- Joins a painting robot's upper arm to its forearm and houses both drives. Datum: on elbow axis J3, which runs along y; x back, y right, z up.
- J3 reducer: seat y 62 facing right, pilot 122, flange 145, 16 M6 on 134. Motor: face y 25, pilot 70, M6 on 90, 148 long. Arm joint y 99. Round cap y −104, three M5 on 144.
- J4, along x at z 160: reducer seat x −108 facing forward, pilot 90, 12 M4 on 102.
- J4 motor plate, fitted from behind: M5 at x −54, y ±44, z 114 and 142.
- Socket bracket: x 56, M4 at y −38 and −14, z 186. M32 cable gland: right, x −5, z 160.
- On top: spray valves, M6 at x −55 and 85, y ±28; M12 eyebolt at (85, 14), lifting 150 kg.
- J3 grease nipple: M6 through the motor's wall, x 0, z −53. Zero plates, 20 × 8, on flats at the edges of both joint faces: 77.7 from J3, 23° below forward, and 63.1 from J4, to the right.
- Loads: J3 412 N m peak; J4 258 N m of tilt.
- Paint mist; light; 300 a year, no dies.

The two axes cross at different heights, so the shape is a barrel for J3 with a box for J4 on top and an open throat between them for the cables. A cored sand casting in A356 makes that in one light piece, with 6 mm walls.

The barrel is 160 mm across, just enough round the 145 mm reducer flange. The reducer and its motor share one bored wall.

The box is open at the back, up to x 106. The J4 motor, its belt and the plugs all go in there, and ten M4 screws hold a flat lid. Four cast ledges carry the motor plate, and a 14 mm web carries the socket bracket.

Two raised pads on top are milled together at z 241. The eyebolt's thread is 21 mm deep and has its own boss under the rear pad, because the wall alone is too thin for it.

The model, in CadQuery:

```python
"""Elbow housing."""

import math
import cadquery as cq


def polar(radius, angle, about=(0, 0)):
    return about[0] + radius * math.cos(math.radians(angle)), about[1] + radius * math.sin(math.radians(angle))


def circle_of(pitch, count, first=0, about=(0, 0)):
    return [polar(pitch / 2, first + 360 * k / count, about) for k in range(count)]


def corners(x, y, about=(0, 0)):
    return [(about[0] + a * x, about[1] + b * y) for a, b in ((1, 1), (-1, 1), (-1, -1), (1, -1))]


ELBOW_RISE = 160
DRAFT = math.tan(math.radians(1.2))
STOCK, CAP_STOCK = 3, 2  # on most machined faces, and on the web's seat
LEAD_IN = 0.5
GLAND_FACE = 56
PITCH = {4: 0.7, 5: 0.8, 6: 1, 12: 1.75, 32: 1.5}
TAP_DRILL = {4: 3.3, 5: 4.2, 6: 5, 12: 10.2, 32: 30.5}
MOTOR_750 = dict(pilot=70, screw=6, holes=circle_of(90, 4, 45))
RV20 = dict(od=145, body=122, back=21, screw=6, holes=circle_of(134, 16, 11.25), motor_z=-37)
WAVE25 = dict(body=90, screw=4, holes=circle_of(102, 12))
ZERO_PLATE = (20, 8, 1)
ZERO_SEAT = 9
J3_ZERO = (77.7, 203)
J4_ZERO = (63.1, 0)
JOINT_Y = 99
GREASE_20 = 53
NIPPLE = 6
BACK_FACE_20 = 116
ELBOW_R, ELBOW_LEFT = 80, -104
ELBOW_CAP = dict(screw=5, holes=circle_of(144, 3, 60))
CHEST_X, CHEST_Y, CHEST_Z = (-108, 106), 70, (90, 230)
CHEST_NOSE, ELBOW_WALL = 64, 6  # wall
THROAT_Y, THROAT_LOW, THROAT_BLEND = 54, 48, 8
J3_SEAT = 62
TOP_PADS, TOP_PAD, TOP_PAD_Z = (-55, 85), (22, 84), 241
TOP_HOLES = [(x, y) for x in TOP_PADS for y in (-28, 28)]
LIFTING_EYE, LIFTING_DEPTH = (TOP_PADS[1], 14), 21
ELBOW_GLAND = (-5, ELBOW_RISE)
LEDGE_X = -54
LEDGE_SPOT = 30
LEDGE_SCREWS = corners(44, 14, (0, 128))  # outside the belt and the motor
BACK_SCREWS = [(side * y, z) for y, z in ((61, 219), (63, 174), (63, 128), (45, 60)) for side in (-1, 1)] + [(0, 221), (0, 56)]
WEB_X, WEB_T, WEB_SCREWS = 56, 14, [(-38, 186), (-14, 186)]  # a web 50 mm inside the back cover carries the socket bracket


def top(z):
    return cq.Plane((0, 0, z), (1, 0, 0), (0, 0, 1))


def left(y, x=0, z=0):
    return cq.Plane((x, y, z), (1, 0, 0), (0, -1, 0))


def right(y, x=0, z=0):
    return cq.Plane((x, y, z), (1, 0, 0), (0, 1, 0))


def rear(x, z=0):
    return cq.Plane((x, 0, z), (0, 1, 0), (1, 0, 0))


def front(x, z=0):
    return cq.Plane((x, 0, z), (0, 1, 0), (-1, 0, 0))


def flipped(points):
    """Points of a side view, as a plane that looks to the right has them."""
    return [(x, -z) for x, z in points]


def shape(points, plane):
    """A polygon; a third number rounds that corner."""
    face = cq.Face.makeFromWires(cq.Wire.makePolygon([cq.Vector(p[0], p[1], 0) for p in points], close=True))
    for x, y, radius in (p for p in points if len(p) > 2):
        corner = min(face.Vertices(), key=lambda v: (v.Center() - cq.Vector(x, y, 0)).Length)
        face = face.fillet2D(radius, [corner])
    return cq.Workplane(plane).newObject([face.outerWire().moved(plane.location)]).toPending()


def oblong(plane, width, height, radius, at=(0, 0)):
    return shape([(*p, radius) if radius else p for p in corners(width / 2, height / 2, at)], plane)


def spin(plane, profile, at=((0, 0),)):
    """Revolves (radius, height) points about the plane's normal, at each place."""
    body = cq.Workplane("XZ").polyline(profile).close().revolve(360, (0, 0, 0), (0, 1, 0)).val()
    return cq.Workplane(plane).pushPoints(list(at)).eachpoint(lambda loc: body.moved(loc), True)


def post(plane, radius, height, at=((0, 0),), lean=0):
    """A round boss or pocket; lean: its draft."""
    return spin(plane, [(0, 0), (radius, 0), (radius - lean * abs(height), height), (0, height)], at)


def bore(plane, diameter, depth, at=((0, 0),), lead=0, above=0):
    """A flat-bottomed hole or seat, with a lead-in if asked; above: cast metal that stands over the plane goes too."""
    r = diameter / 2
    mouth = [(r, -lead), (r + lead, 0), (0, 0)] if lead else [(r, above), (0, above)]
    return spin(plane, [(0, -depth), (r, -depth), *mouth], at)


def tapped(plane, size, depth, at, through=False):
    """A thread of that depth; a blind one has three pitches of drilled hole and the drill's point below it."""
    r, core, drilled = size / 2, TAP_DRILL[size] / 2, depth + 3 * PITCH[size]
    floor = [(0, -depth), (r, -depth)] if through else [(0, -drilled - 0.36 * core), (core, -drilled), (core, -depth), (r, -depth)]
    return spin(plane, [*floor, (r, 0), (0, 0)], at)


def trim(plane, width, height=None, at=(0, 0), depth=12):
    """Machines a face: takes off the stock that stands over the plane."""
    return oblong(plane, width, height or width, 0, at).extrude(depth)


def zero_flat(face, radius, angle):
    """The zero plate's flat; the angle is as seen on the opposite face of the joint."""
    seat = cq.Workplane(face).transformed(rotate=(0, 0, -angle), offset=(*polar(radius, -angle), 0.5)).plane
    return oblong(seat, 40, ZERO_PLATE[0] + 16, 7, (20, 0)).extrude(-ZERO_SEAT - 0.5)


def ruled(sections):
    return cq.Workplane(obj=cq.Solid.makeLoft([s.val() for s in sections], True))


def cycloidal_seat(body, y, unit, motor, grease, back_face):
    """Seat, pilot and bolt ring of a cycloidal reducer, and its motor's seat behind."""
    plane, floor, motor_face = right(y), right(y - unit["back"] - 2), right(y + unit["motor_z"])
    wall = -unit["motor_z"] - unit["back"] - 2
    return (
        body.cut(bore(plane, unit["body"], unit["back"] + 2, lead=1))
        .cut(bore(floor, motor["pilot"], wall + 6))
        .cut(bore(motor_face, back_face, 8))
        .cut(tapped(plane, unit["screw"], 2 * unit["screw"] + 2, unit["holes"]))
        .cut(tapped(floor, motor["screw"], wall, motor["holes"], through=True))
        .cut(tapped(floor, NIPPLE, wall, [(0, grease)], through=True))
    )


def chest_outline(plane, less=0, edge=9):
    """The section of the box for J4 with the throat below it, as the back cover has it."""
    y, throat, (low, high), crown = CHEST_Y - less, THROAT_Y - less, CHEST_Z, DRAFT * CHEST_Y
    half = [(throat, THROAT_LOW + less, edge), (throat, low + 0.4 * less), (y, low + 15 + 0.4 * less, 4), (y, high - crown - less, edge)]
    return shape([(0, THROAT_LOW - crown + less), *half, (0, high - less), *[(-p[0], *p[1:]) for p in half[::-1]]], plane)


def throat_outline(y, less):
    (nose, back), r = CHEST_X, ELBOW_R - 1 - less
    return shape([(nose + 1 + less, 110), polar(r, 192), polar(r, 250), polar(r, -40), (back - 12 - less, THROAT_LOW + 2 + less), (back - 12 - less, 110)], left(y))


def barrel_blend(edge):
    """Whether the edge is one where the throat meets the barrel."""
    on_barrel = all(math.hypot(p.x, p.z) < ELBOW_R + 2 for p in (edge.positionAt(t) for t in (0, 0.5, 1)))
    middle = edge.positionAt(0.5)
    return on_barrel and abs(middle.y) <= THROAT_Y + 1 and middle.z > 1 and edge.Length() > 20


def elbow_skin():
    nose, back = CHEST_X[0] - STOCK, CHEST_X[1] + STOCK
    chest = chest_outline(rear(nose)).extrude(back - nose).intersect(
        spin(rear(0, ELBOW_RISE), [(0, nose), (CHEST_NOSE, nose), (CHEST_NOSE + 1, nose + STOCK + 1), (92, nose + 24), (140, nose + 76), (140, back), (0, back)])
    )
    skin = chest.union(
        ruled([throat_outline(y, less) for y, less in ((THROAT_Y, 13), (THROAT_Y - 18, 0.8), (0, 0), (18 - THROAT_Y, 0.8), (-THROAT_Y, 13))])
    ).union(
        spin(right(0), [(0, ELBOW_LEFT - STOCK), (ELBOW_R - 0.7, ELBOW_LEFT - STOCK), (ELBOW_R + 1.6, 0), (ELBOW_R - 0.6, JOINT_Y + STOCK), (0, JOINT_Y + STOCK)])
    )
    skin = skin.edges().filter(barrel_blend).fillet(THROAT_BLEND)
    for x in TOP_PADS:  # for a painter's valves or a welder's wire feeder
        for side in (-1, 1):
            skin = skin.union(
                ruled([oblong(left(side * y), TOP_PAD[0] - 2 * out, 30 - 2 * out, 3, (x, TOP_PAD_Z + STOCK - 15)) for y, out in ((0, 0), (TOP_PAD[1] / 2, 0.9))])
            )
    return skin.union(post(right(CHEST_Y - 1), 26, 3 + STOCK, flipped([ELBOW_GLAND]), lean=0.2))


def elbow_room():
    """The room for the J3 and J4 drives."""
    (nose, back), seat, wall = CHEST_X, J3_SEAT + RV20["motor_z"], ELBOW_WALL
    pocket, pilot, floor = RV20["body"] / 2 - STOCK, MOTOR_750["pilot"] / 2 - STOCK, J3_SEAT - RV20["back"] + 1
    rim = RV20["od"] / 2 - 2
    room = (
        chest_outline(rear(nose + 16), wall, 5)
        .extrude(back + STOCK - nose - 16)
        .intersect(spin(rear(0, ELBOW_RISE), [(0, nose), (70, nose), (70, nose + 16), (90, nose + 29), (134, nose + 77), (134, back + STOCK), (0, back + STOCK)]))
        .union(oblong(left(seat - STOCK), 110, 60, 10, (0, 60)).extrude(seat - STOCK + THROAT_Y - wall))
        .union(spin(right(0), [(0, ELBOW_LEFT - STOCK), (ELBOW_R - 7, ELBOW_LEFT - STOCK), (ELBOW_R - 5, seat - STOCK), (0, seat - STOCK)]))
        .cut(spin(right(0), [(0, seat - STOCK), (58, seat - STOCK), (62, 33), (74, 35), (74, JOINT_Y), (0, JOINT_Y)]))
        .cut(post(left(ELBOW_LEFT - STOCK), 7.5, -26, ELBOW_CAP["holes"]))
    )
    for y, z in LEDGE_SCREWS:
        room = room.cut(oblong(rear(LEDGE_X + 2), 30, 16, 6, (y + math.copysign(7, y), z)).extrude(-20))
    return (
        room.cut(post(rear(back + STOCK), 6.5, -22, BACK_SCREWS))
        .cut(oblong(rear(WEB_X + CAP_STOCK), 62, 52, 6, (-35, 200)).extrude(-WEB_T - CAP_STOCK))
        .cut(post(top(CHEST_Z[1]), 12, -20, [LIFTING_EYE]))
        .cut(post(right(CHEST_Y), 23, -9, flipped([ELBOW_GLAND])))
        .union(post(rear(nose - STOCK, ELBOW_RISE), WAVE25["body"] / 2 - STOCK, 22))
        .union(spin(right(0), [(0, seat - STOCK - 1), (pilot, seat - STOCK - 1), (pilot, floor), (pocket, floor), (pocket, J3_SEAT + STOCK), (rim, J3_SEAT + STOCK),
                               (rim, JOINT_Y + STOCK), (0, JOINT_Y + STOCK)]))
    )


def web_seat():
    return oblong(rear(WEB_X), 58, 56, 11, (-28, WEB_SCREWS[0][1]))


nose, back = front(CHEST_X[0], ELBOW_RISE), rear(CHEST_X[1])
elbow = (
    elbow_skin()
    .cut(elbow_room())
    .cut(bore(right(JOINT_Y), 2 * ELBOW_R + 8, 0, above=6))
    .cut(bore(right(JOINT_Y), RV20["od"] + 1, JOINT_Y - J3_SEAT))
)
elbow = cycloidal_seat(elbow, J3_SEAT, RV20, MOTOR_750, GREASE_20, BACK_FACE_20)
elbow = (
    elbow.cut(bore(right(CHEST_Y + 2), GLAND_FACE, 0, flipped([ELBOW_GLAND]), above=6))
    .cut(tapped(right(CHEST_Y + 2), 32, 12, flipped([ELBOW_GLAND]), through=True))
    .cut(trim(left(ELBOW_LEFT), 2 * ELBOW_R + 8))
    .cut(tapped(left(ELBOW_LEFT), ELBOW_CAP["screw"], 12, ELBOW_CAP["holes"]))
    .cut(trim(nose, 150))
    .cut(bore(nose, WAVE25["body"], 24, lead=LEAD_IN))
    .cut(tapped(nose, WAVE25["screw"], 11, WAVE25["holes"]))
    .cut(trim(back, 160, 220, (0, 140)))
    .cut(tapped(back, 4, 10, BACK_SCREWS))
    .cut(bore(rear(LEDGE_X), LEDGE_SPOT, 0, LEDGE_SCREWS, above=4))
    .cut(tapped(rear(LEDGE_X), 5, 12, LEDGE_SCREWS))
    .cut(web_seat().extrude(CAP_STOCK + 1))
    .cut(tapped(rear(WEB_X), 4, WEB_T, WEB_SCREWS, through=True))
    .cut(trim(top(TOP_PAD_Z), 240))
    .cut(tapped(top(TOP_PAD_Z), 6, 9, TOP_HOLES))
    .cut(tapped(top(TOP_PAD_Z), 12, LIFTING_DEPTH, [LIFTING_EYE]))
    .cut(zero_flat(right(JOINT_Y), *J3_ZERO))
    .cut(zero_flat(nose, *J4_ZERO))
)

result = elbow
```
